Design the removable side of a table cabinet; it gives access to the electrics and lets out the air of a 120 mm fan opposite. 200 a year.

Datum: x from the cabinet's middle, y outward from the panel's inner end, z from the floor. The panel runs to y = 1,225, from z = 110 to 895. The frame's face is at x = 313; above z = 595 the cabinet leans in 10 degrees to a rim. Beyond y = 1,115 the cabinet's underside is at z = 560.

M5 threads: z = 150 at y = 95, 570, 1,061; z = 540 at y = 95, 1,005; z = 579 at y = 1,155. The rim's underside is at z = 895, with M4 threads at x = 240, y = 55, 615, 1,175.

Frame tubes cover z = 110 to 210 and 470 to 570, and a post y = 1,013 to 1,113. The fan blows across at z = 360. Keep an earth stud's place solid at y = 540, z = 410. No finger may enter.

The panel is one sheet of 2 mm DC01, laser-cut, bent and powder coated. Two bends follow the cabinet: a 10 degree lean at z = 595, and a 32 mm flange under the rim. They also stiffen a sheet 1,225 mm long. The lower outer corner is cut away, with rounded corners, where the cabinet's underside steps up to 560 mm.

The fan blows across between the frame tubes, so the vents lie there, from z = 256 to 414, and stop short of the post. There are 48 slots of 80 × 8 mm, about 300 cm² together, over twice the area of a 120 mm fan. A finger does not pass 8 mm. Two groups of staggered rows leave a solid strip between them for the earth stud.

The panel is held only by screws: six 5.5 mm holes in the side and three 4.5 mm holes in the flange.

CAD program (CadQuery, mm):

```python
"""Vent side. x and z are the brief's; the panel's inner end lies at y = -325 here, and outward is -y."""

import math
import cadquery as cq

WIDTH, LENGTH, DEPTH = 2300, 3100, 700
SHEET = 2
SKIRT = 110
RECESS = 25
SIDE, FACE = WIDTH / 2, DEPTH / 2
BAY_Y = FACE - RECESS
CABINET_X, CABINET_Y, NOSE = 315, 1440, LENGTH / 2
CHIN, CHIN_R, KNEE, LEAN = 560, 28, 595, 10         # the hood's underside; its sides lean in above the knee
RIM_Z = 895
FLANGE = 32
RIM_X = CABINET_X - (RIM_Z - KNEE) * math.tan(math.radians(LEAN))
RIM_SCREW_X, RIM_SCREW_Y = 240, (-380, -940, -1500)
SILL_SCREW_Z, SILL_SCREW_Y = 150, (420, 895, 1386)
BAND_SCREW_Z, BAND_SCREW_Y = 540, (420, 1330)
TAB_HOLE = 17
CHIN_TAB_Y = -1480
CHIN_SCREW = [(CHIN_TAB_Y, CHIN + SHEET + TAB_HOLE)]


def vents(y, z, length=80, stagger=1):
    """Six staggered rows of four slots through a wall that faces X."""
    step = length + 10
    spots = [
        (y + (i - 1.5) * step + stagger * (-1) ** j * step / 4, z + (2.5 - j) * 30)
        for i in range(4)
        for j in range(6)
    ]
    return cq.Workplane("YZ").pushPoints(spots).slot2D(length, 8).extrude(SIDE)


def side_panel():
    """The right side of the front table cabinet, with the hood's overhang."""
    knee = (CABINET_X, KNEE)
    rim = (RIM_X, RIM_Z)
    inner_knee = (CABINET_X - SHEET, KNEE - SHEET * math.tan(math.radians(LEAN / 2)))
    inner_rim = (RIM_X - SHEET * math.tan(math.radians((90 - LEAN) / 2)), RIM_Z - SHEET)
    panel = (
        cq.Workplane("XZ", origin=(0, -BAY_Y, 0))
        .polyline([
            (CABINET_X, SKIRT), knee, rim, (RIM_X - FLANGE, RIM_Z),
            (RIM_X - FLANGE, RIM_Z - SHEET), inner_rim, inner_knee, (CABINET_X - SHEET, SKIRT),
        ])
        .close()
        .extrude(NOSE - BAY_Y)
    )

    # The inner bend radius is the sheet's thickness
    middle = -(NOSE + BAY_Y) / 2
    for (x, z), r in [(knee, 2 * SHEET), (rim, 2 * SHEET), (inner_rim, SHEET), (inner_knee, SHEET)]:
        panel = panel.edges("|Y").edges(cq.selectors.NearestToPointSelector((x, middle, z))).fillet(r)

    chin = (
        cq.Workplane("YZ")
        .moveTo(-NOSE - 9, 0)
        .lineTo(-CABINET_Y, 0)
        .lineTo(-CABINET_Y, CHIN - SHEET)
        .tangentArcPoint((-CABINET_Y - SHEET, CHIN), relative=False)
        .lineTo(-NOSE + CHIN_R + SHEET, CHIN)
        .tangentArcPoint((-NOSE, CHIN + CHIN_R + SHEET), relative=False)
        .lineTo(-NOSE, KNEE - 2)
        .lineTo(-NOSE - 9, KNEE - 2)
        .close()
        .extrude(SIDE)
    )
    wall_screws = [(-y, SILL_SCREW_Z) for y in SILL_SCREW_Y] + [(-y, BAND_SCREW_Z) for y in BAND_SCREW_Y]
    wall_holes = cq.Workplane("YZ").pushPoints(wall_screws + CHIN_SCREW).circle(5.5 / 2).extrude(SIDE)
    rim_holes = (
        cq.Workplane("XY", origin=(0, 0, RIM_Z - SHEET))
        .pushPoints([(RIM_SCREW_X, y) for y in RIM_SCREW_Y])
        .circle(4.5 / 2)
        .extrude(SHEET)
    )
    return panel.cut(chin).cut(wall_holes).cut(rim_holes)


result = side_panel().cut(vents(-1130, 335, stagger=-1)).cut(vents(-600, 335))
```
